Inside a hollow 35 g automaton bird, one piece joins the stand, the turning neck and the flicking tail. From the top of the stand's spigot (4 mm across, 6 high, x toward the breast), a 1.5 thick crank turns ±10° at z = 0 and carries an upright 1.5 pin at 17.5 radius up to z = 12, a yoke between x = 0 and 13 lies at z = 2.4 to 3.9 and lifts 3, and a 2.5 neck tube turns ±35° at x = 13 above a fork whose top is at z = 10.7; the tail hangs on a 2 mm cross pin at x = −27, z = −12, and the body halves bring glue bosses to within 6 of each other at x = 12, z = 14.4. Sixty a year, indoors, with only the bird's own weight to carry.

All the interfaces lie in one upright plane, so a flat plate can reach them. I mill it from brass, which solders to the spigot and makes a bearing for the neck. The bosses set its thickness at 6.

The spigot's socket keeps 1 mm of wall at the sides and stops at z = −0.3, just under the crank. From there a column goes up behind the moving parts and over them, leaving an open throat for the crank and the lifted yoke.

The neck block runs from z = 10.8 to 18, just above the fork. A 2.6 bore, 7.2 long, keeps the head upright. The block ends 2.6 ahead of the neck axis, because the crank's pin sweeps past about 0.9 in front of it.

A horn runs back and down to the tail, with a 2 mm hole for its pin.

The part in build123d (millimetres):

```python
"""Large frame."""

import math
from collections import namedtuple
from build123d import *

Bird = namedtuple("Bird", "z stand_d body wing head gape beak_r beak_root beak_tip beak_pivot beak_back beak_w eye_d tail_at tail_droop tail_l tail_w swing")
LARGE = Bird(
    z=306, stand_d=9,
    body=[(-24, -26, -4, 5.5), (-22, -35, 3, 10), (-16, -44, 11, 15.5), (-6, -40, 19.5, 19), (4, -29, 25.5, 20),
          (13, -16, 28.3, 18.5), (21, -6, 28.5, 16.2), (27, -1.5, 27.5, 14.5)],
    wing=[(15, 3, 9, 14.5, 1.5), (10, -11, 15, 15.5, 4), (2, -26, 12, 16, 5), (-7, -38, 2, 15.5, 5), (-15, -45, -13, 14, 4.2),
          (-23, -50, -32, 12, 2.8), (-31, -54, -51, 10.5, 1)],
    head=[(27.4, -14.5, 14.5, 14.5), (33, -14.2, 14.5, 14), (38, -13.5, 14.3, 13.4), (44, -12, 12.8, 11.8), (49, -9, 9.5, 8.8),
          (52.5, -5.2, 5.2, 4.8), (54, -1.3, 1.3, 1.2)],
    gape=38, beak_r=3.8, beak_root=11.5, beak_tip=25, beak_pivot=7.5, beak_back=-9, beak_w=5, eye_d=4,
    tail_at=(-27, -12), tail_droop=0, tail_l=58, tail_w=13, swing=6.4)
FRAME_T = 6
NECK_X = 13
SPINDLE_BORE = 2.6
NECK_BLOCK = (10.8, 18)
SPIGOT_D, SPIGOT_H = 4, 6


def course(points, radii, closed=False):
    """Lines through the points, with the corners rounded."""
    points, bends = [Vector(*p) for p in points], []
    for k, (p, r) in enumerate(zip(points, radii)):
        if not r:
            bends.append((p, None, p))
            continue
        a, b = (points[k - 1] - p).normalized(), (points[(k + 1) % len(points)] - p).normalized()
        half = math.acos(a.dot(b)) / 2
        bends.append((p + a * (r / math.tan(half)), p + (a + b).normalized() * (r / math.sin(half) - r), p + b * (r / math.tan(half))))
    edges = []
    for k, (start, middle, end) in enumerate(bends):
        if middle is not None:
            edges.append(Edge.make_three_point_arc(start, middle, end))
        following = bends[(k + 1) % len(bends)][0]
        if (closed or k + 1 < len(bends)) and (following - end).length > 1e-6:
            edges.append(Edge.make_line(end, following))
    return Wire(edges)


def upward(wire):
    face = Face(wire)
    return face if face.normal_at().Z > 0 else -face


def outline(points):
    """A sketch from corners (x, y) or (x, y, radius)."""
    return upward(course([p[:2] for p in points], [p[2] if len(p) > 2 else 0 for p in points], closed=True))


def bore(d, at, along=(0, 0, 1), depth=None):
    """A hole from a point, or right through both ways."""
    start = Vector(*at) - Vector(*along) * (0 if depth else 200)
    add(Solid.make_cylinder(d / 2, depth or 400, Plane(start, z_dir=along)), mode=Mode.SUBTRACT)


def frame_plan(bird):
    x, z = bird.tail_at
    front = NECK_X + 2.6
    horn = [(-6, -1.5, 2), (x - 2.6, z + 2.6, 2), (x - 2.6, z - 2.6, 2), (x + 2.4, z - 2.6, 2), (-5, -SPIGOT_H)]
    return outline([(3.4, -SPIGOT_H), (3.4, -0.3), (-3.2, -0.3, 1.6), (-3.2, 6, 2), (1, 9.6, 2), (7, NECK_BLOCK[0], 2), (front, NECK_BLOCK[0]),
                    (front, NECK_BLOCK[1]), (10, NECK_BLOCK[1]), (-0.5, 12, 3), (-6, 7, 3), *horn])


bird = LARGE

with BuildPart() as piece:
    extrude(Plane.XZ * frame_plan(bird), FRAME_T / 2, both=True)
    bore(SPIGOT_D, (0, 0, 0), (0, 0, -1), 10)
    bore(SPINDLE_BORE, (NECK_X, 0))
    bore(2, (bird.tail_at[0], 0, bird.tail_at[1]), (0, 1, 0))

result = piece.part
```
